Please design the stage that carries a microplate out of a sealing machine and back under its hot press. Datum: plate centre, underside of the stage; y runs to the rear.

- Plate: 127.76 x 85.48 mm, 0.3 kg, standing on its skirt 9 above the datum. Keep the front 60 mm of both short ends free for gripping.
- Below: two 4 mm pins at x ±35, y 0, standing 4.5 proud; four 8 mm soft cushions at (±30, ±32). Under load the stage sinks onto two anvils, flat from x ±60 outward and 62 long.
- Load: 1,217 N from the press, of which the cushions take 75.
- Room: a doorway 136 wide; y from -52 to +53. At the end of its stroke the head's cover, 63 wide about the middle, comes down to 14.5 above the datum in front of y -42.

It must lift off without tools, and gets wiped with alcohol. 400 a year.

The plate needs a close nest, and the press needs a stiff bridge between the anvils. I mill it from 6061 in two set-ups and anodise it for wiping.

The nest is 128.5 x 86.2, so the plate has about 0.37 mm of play each way. Tabs 12 high with a 1.5 mm lead-in guide it down. The front tabs start at x ±32, just outside the head's cover. The side tabs are only 21 long and sit at the rear, which leaves 65 mm of each short end free.

A tray 4 deep keeps the plate on its skirt and leaves a 5 mm floor inside a 9 mm rim. If 1,142 N spreads over the 120 mm between the anvils, the moment is 17 N m and the stress at mid-span about 47 MPa, well within 6061.

Two 4.2 mm holes with wide lead-ins drop over the pins, whose tips stay below the tray's floor. Nothing else holds the stage, so it lifts off.

CAD program (build123d, mm):

```python
"""Stage. The brief's datum, the plate's centre at the stage's underside, lies at (0, 75, 53) here."""

from build123d import *

PLATE_Y = 75
NEST = (128.5, 86.2)  # for the ANSI/SLAS 1 footprint, 127.76 x 85.48
STAGE_W, STAGE_L, STAGE_Z, DECK_Z, TAB_Z = 133, 92, 53, 62, 74
TAB_X, SIDE_TAB_L, TAB_LEAD, TAB_R, STAGE_CORNER_R = (32, 56), 21, 1.5, 2, 3
STAGE_TRAY, STAGE_FLOOR, STAGE_HOLE = (116.4, 76.4), DECK_Z - 4, (-25, PLATE_Y)
STAGE_PINS = [(-35, PLATE_Y), (35, PLATE_Y)]
UP = (0, 0, 1)
DOWN = (0, 0, -1)
LEFT = (-1, 0, 0)
RIGHT = (1, 0, 0)
BACK = (0, 1, 0)
UNDER = (Align.CENTER, Align.CENTER, Align.MAX)
CUT = Mode.SUBTRACT


def outline(corners, radius=0):
    """A polygon; a corner is (u, v), or (u, v, radius) if it has a radius of its own."""
    if sum(a[0] * b[1] - b[0] * a[1] for a, b in zip(corners, [*corners[1:], corners[0]])) < 0:
        corners = corners[::-1]
    with BuildSketch(mode=Mode.PRIVATE) as sketch:
        Polygon(*[c[:2] for c in corners], align=None)
        for c in corners:
            if r := c[2] if len(c) > 2 else radius:
                fillet(sketch.vertices().sort_by_distance((*c[:2], 0))[0], r)
    return sketch.sketch


def span(u, v, radius=0):
    """A rectangle between limits."""
    return outline([(u[0], v[0]), (u[1], v[0]), (u[1], v[1]), (u[0], v[1])], radius)


def about(middle, size):
    return middle - size / 2, middle + size / 2


def patch(centre, size, radius=0, grow=0):
    """A rectangle about its centre, grown all round."""
    return span(about(centre[0], size[0] + 2 * grow), about(centre[1], size[1] + 2 * grow), radius and radius + grow)


def discs(d, *centres):
    with BuildSketch(mode=Mode.PRIVATE) as sketch:
        with Locations(*centres):
            Circle(d / 2)
    return sketch.sketch


def symmetric(half):
    """The corners of an outline, from those of its right half."""
    return [*half, *[(-c[0], *c[1:]) for c in reversed(half)]]


def prism(axis, sketch, limits, mode=Mode.ADD):
    """Extrudes a sketch between two limits; it is drawn in (y, z) for X, in (x, z) for Y, in (x, y) for Z."""
    low, high = sorted(limits)
    plane, way = {"X": (Plane.YZ.offset(low), RIGHT), "Y": (Plane.XZ.offset(-low), BACK), "Z": (Plane.XY.offset(low), UP)}[axis]
    extrude(plane * sketch, amount=high - low, dir=way, mode=mode)


def facing(way, points):
    """Places whose z points this way."""
    return [Location(Plane(p, x_dir=BACK if way in (LEFT, RIGHT) else RIGHT, z_dir=way)) for p in points]


def lead_in(places, d, size=0.5):
    with Locations(*places):
        Cone(d / 2, d / 2 + size, size, align=UNDER, mode=CUT)


(w, l), y = NEST, PLATE_Y
with BuildPart() as stage:
    prism("Z", outline(symmetric([(TAB_X[1], y - STAGE_L / 2), (TAB_X[1], y - l / 2, 2.6), (STAGE_W / 2, y - l / 2, STAGE_CORNER_R), (STAGE_W / 2, y + l / 2),
                                  (TAB_X[1], y + l / 2, 2.6), (TAB_X[1], y + STAGE_L / 2)])), (STAGE_Z, DECK_Z))
    tab = lambda a, b: outline([(a, DECK_Z), (b, DECK_Z), (b, TAB_Z, TAB_R), (a, TAB_Z, TAB_R)])
    for s in (1, -1):
        for end in (1, -1):
            prism("Y", tab(s * TAB_X[0], s * TAB_X[1]), (y + end * l / 2, y + end * STAGE_L / 2))
        prism("X", tab(y + l / 2 - SIDE_TAB_L, y + l / 2), (s * w / 2, s * STAGE_W / 2))
    loft([Plane.XY.offset(TAB_Z - TAB_LEAD + out) * patch((0, y), NEST, 0, out) for out in (0, TAB_LEAD)], ruled=True, mode=CUT)
    prism("Z", patch((0, y), STAGE_TRAY, 5.5), (STAGE_FLOOR, DECK_Z), CUT)
    prism("Z", discs(3.2, STAGE_HOLE), (STAGE_Z, DECK_Z), CUT)
    prism("Z", discs(4.2, *STAGE_PINS), (STAGE_Z, DECK_Z), CUT)
    lead_in(facing(DOWN, [(*at, STAGE_Z) for at in STAGE_PINS]), 4.2, 1)

result = stage.part
```
